- Turned by a servo, it pushes a bin's lid open from below and lets it fall shut.
- Datum: the servo's shaft, which lies across the bin.
- Lid: pivot 16.7 mm behind and 20.2 mm above. Its underside is 1.5 mm below the pivot line and, shut, slopes down 10 degrees to the front.
- Motion: from 10 degrees below level, pointing forward, through 90 degrees upward. The lid must rise 70 degrees.
- Front wall: inner face 61.3 mm ahead. Rear wall: 18.7 mm behind.
- Servo horn: flat, 16 mm long, drilled for M1.6 screws at 7.5 and 13 mm from the shaft. A centre screw's head, 4.5 mm across, stands out of its face and must stay reachable.
- Load: up to 0.14 N on the lid; with the lid held, the servo stalls at 180 N mm.
- 1,000 a year, no tooling.

Reach is settled by two neighbours. At 58 mm the tip lifts the lid 70 degrees and passes the front wall with 3 mm to spare; 4 mm more would strike it.

The arm is flat, so it is laser-cut from 3 mm MDF, 9 mm wide. A stalled servo pushes with 180 / 54 = 3.3 N at the tip. At the outer horn screw that gives 3.3 x 41 / 40 mm³ = 3.4 MPa, against about 20 MPa for MDF.

A 5 mm hole at the shaft clears the centre screw's head, so the arm can be screwed to the horn first and the horn to the servo afterwards. The two 1.7 mm holes are laser-cut along with the outline. They are clearance holes for screws with nuts, as a thread in thin MDF would strip.

The corner that slides along the lid has a 2 mm radius; the other has 6.5 mm.

The model, in FreeCAD:

```python
"""Lift arm. The servo's shaft is the z axis; the corner at -y rubs the lid."""

import FreeCAD as App
import Part
from FreeCAD import Vector

SHEET = 3  # the arm's thickness, measured for each batch of MDF (2.8 to 3.2)
ARM_SCREWS = (7.5, 13)  # from the shaft
ARM_SCREW_HOLE = 1.7  # through the arm, and two of the horn's holes opened to it
ARM_REACH, ARM_W = 58, 9
ARM_TAIL, ARM_HOLE = 7, 5  # the hole clears the centre screw's head
ARM_NOSE_R, ARM_RUB_R = 6.5, 2

up = Vector(0, 0, 1)
side = ARM_W / 2
tail = Vector(side - ARM_TAIL, 0, 0)
rub = Vector(ARM_REACH - ARM_RUB_R, ARM_RUB_R - side, 0)
nose = Vector(ARM_REACH - ARM_NOSE_R, side - ARM_NOSE_R, 0)

plan = Part.Wire([
    Part.makeCircle(side, tail, up, 90, 270),
    Part.makeLine(Vector(tail.x, -side, 0), Vector(rub.x, -side, 0)),
    Part.makeCircle(ARM_RUB_R, rub, up, 270, 360),
    Part.makeLine(Vector(ARM_REACH, rub.y, 0), Vector(ARM_REACH, nose.y, 0)),
    Part.makeCircle(ARM_NOSE_R, nose, up, 0, 90),
    Part.makeLine(Vector(nose.x, side, 0), Vector(tail.x, side, 0)),
])
arm = Part.Face(plan).extrude(Vector(0, 0, SHEET))
arm = arm.cut(Part.makeCylinder(ARM_HOLE / 2, SHEET))
for x in ARM_SCREWS:
    arm = arm.cut(Part.makeCylinder(ARM_SCREW_HOLE / 2, SHEET, Vector(x, 0, 0)))

result = arm
Part.show(result)
```
